- Top cover of a spin coater's case. It keeps spilt resist, acetone and water from the drive and mains below.
- Datum: spindle axis at the level of the rail tops; y to the rear.
- A 140 mm bowl rises through it. The edge trim that seals round the bowl fits 1 mm sheet; its web is 1.0 mm thick and stands 0.6 mm off the bowl.
- Side plates 250 mm apart; rear panel's outer face at y 109. M3 threads at (±120, −92) and (±120, 89).
- A 2.5 mm sponge cord stands 0.8 mm above the side and rear rails.
- In front, the panel's back leans 15° and crosses the datum level at y −109.3. The cord's groove there has its floor 5.4 mm down the slope; squeeze the cord by a quarter.
- A hinge block is clamped on top by M4 screws into the rail at (±24, 94.5). A 10 N knock on the open lid gives 2 N·m there.
- M5 lid switch at (75, 40).
- Make 100 a year.

Spills are wiped off this face every day, so it is 304 stainless with a polished finish. It is laser-cut and bent once. The edge trim sets the thickness at 1 mm.

- The bowl's hole is 140 + 2 × (0.6 + 1.0) = 143.2 mm.
- Three edges lie flat over the sponge cord and press it by 0.8 of 2.5 mm, or 32%.
- The front edge is bent down 75° to follow the leaning panel. The lip is 4.6 mm long from the sharp corner, so its end stops 1.9 mm above the groove's floor. That squeezes the cord by 25%.
- The width of 249.4 mm leaves 0.3 mm beside each side plate.
- The hinge block's screws pass through 4.5 mm holes into the rail. The rail takes the lid's 2 N·m, and the thin sheet is only clamped between.
- Four 3.4 mm holes hold the deck down, and the switch has a 5.2 mm hole.
- All seven screw and switch holes lie inside the cord, which cannot keep spills out of them. The deck screws and the switch go in with sealant. O-rings under the hinge block and bonded seals under its screw heads close the other two.

The part in OpenSCAD (millimetres):

```openscad
// Deck. The origin lies at bench level below the front edge of the case, with z up;
// the datum, the spindle axis at the level of the rail tops, is at (0, AXIS_Y, DECK_UNDER).

$fn = 96;
eps = 0.01;

SIDES = [-1, 1];
CLEAR_3 = 3.4;  // clearance holes
CLEAR_4 = 4.5;
PANEL_PLAY = 0.2;
CASE_W = 258;
CASE_Z = 5;
LEAN = 15;
SIDE_T = 4;
INNER_W = CASE_W - 2 * SIDE_T;
SHEET_W = INNER_W - 0.6;
PANEL_T = 2;
DECK_Z = 139;
DECK_T = 1;
DECK_BEND = 1;
DECK_LIP = 4.6;
DECK_UNDER = DECK_Z - DECK_T;
DECK_HOLE = 143.2;
REAR_Y = 256;  // outside of the rear panel
RAIL = 10;
RAIL_X = (INNER_W - RAIL) / 2;
DECK_SCREW_Y = [55, 236];
AXIS_Y = 147;
HINGE_Y = 252;
HINGE_R = 4.5;
HINGE_BLOCK = 12;
HINGE_BLOCK_X = 24;
HINGE_BLOCK_BACK = HINGE_Y - HINGE_R;
HINGE_BLOCK_Y = HINGE_BLOCK_BACK - HINGE_BLOCK / 2;
HINGE_BLOCK_SCREWS = [for (s = SIDES) [s * HINGE_BLOCK_X, HINGE_BLOCK_Y]];
SWITCH_X = 75;
SWITCH_Y = 187;
SWITCH_D = 5;
DECK_SCREWS = [for (s = SIDES, y = DECK_SCREW_Y) [s * RAIL_X, y]];

// The lip's outside lies in the plane of the front panel's back.
corner = [(DECK_Z - CASE_Z) * tan(LEAN) + PANEL_T / cos(LEAN), DECK_Z];
tip = corner - [sin(LEAN), cos(LEAN)] * DECK_LIP;

// Both faces of the sheet bend about one centre.
bend_r = DECK_BEND + DECK_T;
bend_centre = corner + [bend_r * tan((90 - LEAN) / 2), -bend_r];
bend_steps = 20;

function bend(r) = [
    for (i = [0 : bend_steps])
        let (a = 90 + (90 - LEAN) * i / bend_steps)
        bend_centre + r * [cos(a), sin(a)]
];

module section() {
    inner = bend(DECK_BEND);
    polygon(concat(
        bend(bend_r),
        [tip, tip + [cos(LEAN), -sin(LEAN)] * DECK_T],
        [for (i = [bend_steps : -1 : 0]) inner[i]],
        [[REAR_Y, DECK_UNDER], [REAR_Y, DECK_Z]]
    ));
}

module holes() {
    translate([0, AXIS_Y])
        circle(d = DECK_HOLE, $fn = 360);
    for (p = DECK_SCREWS)
        translate(p) circle(d = CLEAR_3);
    for (p = HINGE_BLOCK_SCREWS)
        translate(p) circle(d = CLEAR_4);
    translate([SWITCH_X, SWITCH_Y])
        circle(d = SWITCH_D + PANEL_PLAY);
}

module deck() {
    difference() {
        rotate([90, 0, 90])
            linear_extrude(height = SHEET_W, center = true)
                section();
        translate([0, 0, DECK_UNDER - eps])
            linear_extrude(height = DECK_T + 2 * eps)
                holes();
    }
}

deck();
```
